Behind the rear wall of a laboratory cabinet sits a row of relays and fuses, some of them at 230 V. A service technician reaches them through an opening; this part closes it.
- Opening 320 wide, 190 high, corners of radius 8; its centre is the datum
- M4 threads in the wall at x ±130, z ±104
- Comes off from outside, with a tool
- Lets cooling air in to the relays, about 150 mm behind it
- No finger can pass
- An earth stud is welded on inside, 110 to one side and 40 below the centre, and needs flat metal round it
- Dry indoor air, 30 a year

The cover carries nothing, so a flat sheet does: 1.5 mm steel, laser-cut and powder-coated. Steel also takes the welded earth stud.

At 356 x 226 it overlaps the opening by 18 on every side. That puts the screw holes 9 from the upper and lower edges, enough for the head of an M4 button screw, 7.6 across. The holes are 4.5, and the corners are rounded to 8 because the cover is handled.

Air enters through nine slots of 90 x 5 at a pitch of 10, together about 40 cm². A slot of 5 keeps out a 12 mm test finger. The slots stay within 45 of the centre line, so the place of the stud at 110 remains whole.

The model, in build123d:

```python
"""Access cover."""

import math
from build123d import *

UP = (0, 0, 1)
RIGHT = (1, 0, 0)
FRONT = (0, -1, 0)
REAR = (0, 1, 0)
CUT = Mode.SUBTRACT
CLEAR = {3: 3.4, 4: 4.5, 5: 5.5, 6: 6.6}


def grid(dx, dy, about=(0, 0)):
    return [(about[0] + i * dx, about[1] + k * dy) for i in ((-1, 1) if dx else (0,)) for k in ((-1, 1) if dy else (0,))]


def on_y(points, y):
    return [(x, y, z) for x, z in points]


SKIN = 1.5
ACCESS_OPENING = (320, 190)
ACCESS_LAP = 18
ACCESS_SCREWS = grid(130, 104)


def seat(at, way, turn=0):
    """A place whose z points the given way; its x points right if that way is upright, else up."""
    return Location(Plane(at, x_dir=UP if abs(way[2]) < 0.5 else RIGHT, z_dir=way)) * Rot(0, 0, turn)


def span(size, middle=0):
    return (middle - size / 2, middle + size / 2)


def corners(points):
    """The edges (start, middle of an arc or None, end) of a closed outline. A third value rounds that corner or, if negative, chamfers it."""
    ends = []
    for before, here, after in zip(points[-1:] + points[:-1], points, points[1:] + points[:1]):
        p, size = Vector(here[:2]), here[2] if len(here) > 2 else 0
        a, b = (Vector(before[:2]) - p).normalized(), (Vector(after[:2]) - p).normalized()
        half = math.radians(a.get_angle(b)) / 2
        back = size / math.tan(half) if size > 0 else -size
        ends.append((p + a * back, p + (a + b).normalized() * (size / math.sin(half) - size) if size > 0 else None, p + b * back))
    edges = [edge for corner, following in zip(ends, ends[1:] + ends[:1]) for edge in (corner, (corner[2], None, following[0]))]
    return [edge for edge in edges if (edge[0] - edge[2]).length > 1e-4]


def outline(points, plane=Plane.XY):
    return plane * Face(Wire([Edge.make_line(a, b) if m is None else Edge.make_three_point_arc(a, m, b) for a, m, b in corners(points)]))


def block(xs, ys, zs, mode=Mode.ADD, r=0, along="z"):
    """A box between two values on each axis, with the edges along one axis rounded."""
    (x0, x1), (y0, y1), (z0, z1) = sorted(xs), sorted(ys), sorted(zs)
    plane, (u0, u1), (v0, v1), way, length = {
        "z": (Plane.XY.offset(z0), (x0, x1), (y0, y1), UP, z1 - z0),
        "y": (Plane.XZ.offset(-y0), (x0, x1), (z0, z1), REAR, y1 - y0),
        "x": (Plane.YZ.offset(x0), (y0, y1), (z0, z1), RIGHT, x1 - x0),
    }[along]
    extrude(outline([(u0, v0, r), (u1, v0, r), (u1, v1, r), (u0, v1, r)], plane), length, dir=way, mode=mode)


def rods(d, points, way, length, mode=Mode.ADD):
    with Locations(*[seat(p, way) for p in points]):
        Cylinder(d / 2, length, align=(Align.CENTER, Align.CENTER, Align.MIN), mode=mode)


def holes(d, points, way, depth):
    rods(d, points, way, depth, CUT)


with BuildPart() as p:
    block(span(ACCESS_OPENING[0] + 2 * ACCESS_LAP), (-SKIN, 0), span(ACCESS_OPENING[1] + 2 * ACCESS_LAP), r=8, along="y")
    holes(CLEAR[4], on_y(ACCESS_SCREWS, 0), FRONT, SKIN)
    with BuildSketch(Plane.XZ):  # intake
        with GridLocations(0, 10, 1, 9):
            SlotOverall(90, 5)
    extrude(amount=SKIN, mode=CUT)

result = p.part
```
